One side of a clinic robot's cabinet needs a fixed panel with an opening for a door. Staff change a waste bin through it. Heights count from the panel's lower edge, x from its middle.

- The side to cover is 636 mm wide and 774 mm high.
- Frame: M6 threads at x ±251, heights 28 and 754, and at x ±292, heights 69 and 713. The frame is welded and may be 1 mm out.
- A 40 mm frame rail runs across the bottom, its top at 48 mm; the door should shut against it.
- Bin: 220 x 220 x 570 mm, standing at height 8, lifted over the rail to come out.
- Hinges: bought leaves with two M4 studs each, 24 mm apart and 12 mm from the pin.
- Indoors, 15 to 35 °C, wiped down; must not feed a fire. 20 a year.

The bin sizes the opening. Lifted over the rail, it stands from 51 to 621 mm, so I cut from 40 to 700 mm, and 400 mm wide for hands on both sides. Starting at 40 mm leaves 8 mm of the rail in view as the door's stop.

A flat 6 mm sheet of flame-retardant white ABS does the job, routed in one setup with all its holes. It needs no paint. It must not be laser-cut: ABS melts at the edge and gives off poisonous fumes. The opening's corners have an 8 mm radius, so that a knock doesn't start a crack there, and 118 mm of sheet remains on each side.

The eight fixing holes are 9.5 mm for M6 screws. Holes of 8 mm would leave 1 mm all round, which is too little: the frame's scatter can take all of it, and the sheet's growth comes on top. That is about 1 mm across 584 mm for 20 °C, or half of that at each side, and 0.7 mm at top and bottom. So 8 mm holes could be up to 0.7 mm short of room on one side. At 9.5 mm there is 1.75 mm all round, enough for both even toward the corners, where the sheet grows by almost 0.8 mm but the aluminium frame follows it by 0.2 mm. The screws have 13.6 mm flanged heads, which cover the holes even with a screw hard against one side. Four 4.5 mm holes at x = 211 take the hinges' studs, in two pairs 480 mm apart, near the ends of the opening, to keep the door from sagging.

The part in FreeCAD (millimetres):

```python
"""Door panel."""

import FreeCAD as App
import Part
from FreeCAD import Vector

CABINET, TOP = 636, 880  # side, and height of the top
CLEAR = {2: 2.2, 2.5: 2.9, 3: 3.4, 4: 4.5, 5: 5.5, 6: 6.6, 8: 9}

PANEL = 6
TUBE = 40
CASTOR_HIGH = 100
FLOOR_THICK = 8
FRAME = CABINET - 2 * PANEL
POST_AT = (FRAME - TUBE) / 2
FLOOR_TOP, FRAME_TOP = CASTOR_HIGH + FLOOR_THICK, TOP - PANEL
SCREW_INSET = 67
LOOSE_HOLE = 9.5  # for M6: room for the welded frame's scatter and the panel's growth
RAIL_SCREW = CABINET / 2 - SCREW_INSET
POST_SCREWS = (SCREW_INSET - PANEL, FRAME_TOP - FLOOR_TOP - SCREW_INSET + PANEL)
PANEL_HOLES = [(side * x, FLOOR_THICK + z) for side in (1, -1) for x, z in
               ((RAIL_SCREW, TUBE / 2), (POST_AT, POST_SCREWS[0]), (POST_AT, POST_SCREWS[1]), (RAIL_SCREW, FRAME_TOP - FLOOR_TOP - TUBE / 2))]
DOOR = (400, 660)
DOOR_Y = 370
DOOR_GAP = 1.5
HINGE_AT = (-240, 240)
HINGE_STUDS = ((12, 12), (12, -12))


def drill(part, points, d, depth):
    return part.cut([Part.makeCylinder(d / 2, depth, Vector(x, y, 0)) for x, y in points])


def make_panel(width):
    panel = Part.makeBox(width, FRAME_TOP - CASTOR_HIGH, PANEL, Vector(-width / 2, 0, 0))
    return drill(panel, PANEL_HOLES, LOOSE_HOLE, PANEL)


HINGE_X = (DOOR[0] - DOOR_GAP) / 2


def hinge_holes(side):
    """side: 1 on the panel, -1 on the door."""
    return [(HINGE_X + side * x, DOOR_Y + at + y) for at in HINGE_AT for x, y in HINGE_STUDS]


opening = Part.makeBox(DOOR[0], DOOR[1], PANEL, Vector(-DOOR[0] / 2, DOOR_Y - DOOR[1] / 2, 0))
opening = opening.makeFillet(8, [e for e in opening.Edges if e.BoundBox.ZLength > PANEL / 2])

panel = make_panel(CABINET)
panel = panel.cut(opening)
panel = drill(panel, hinge_holes(1), CLEAR[4], PANEL)

result = panel
Part.show(result)
```
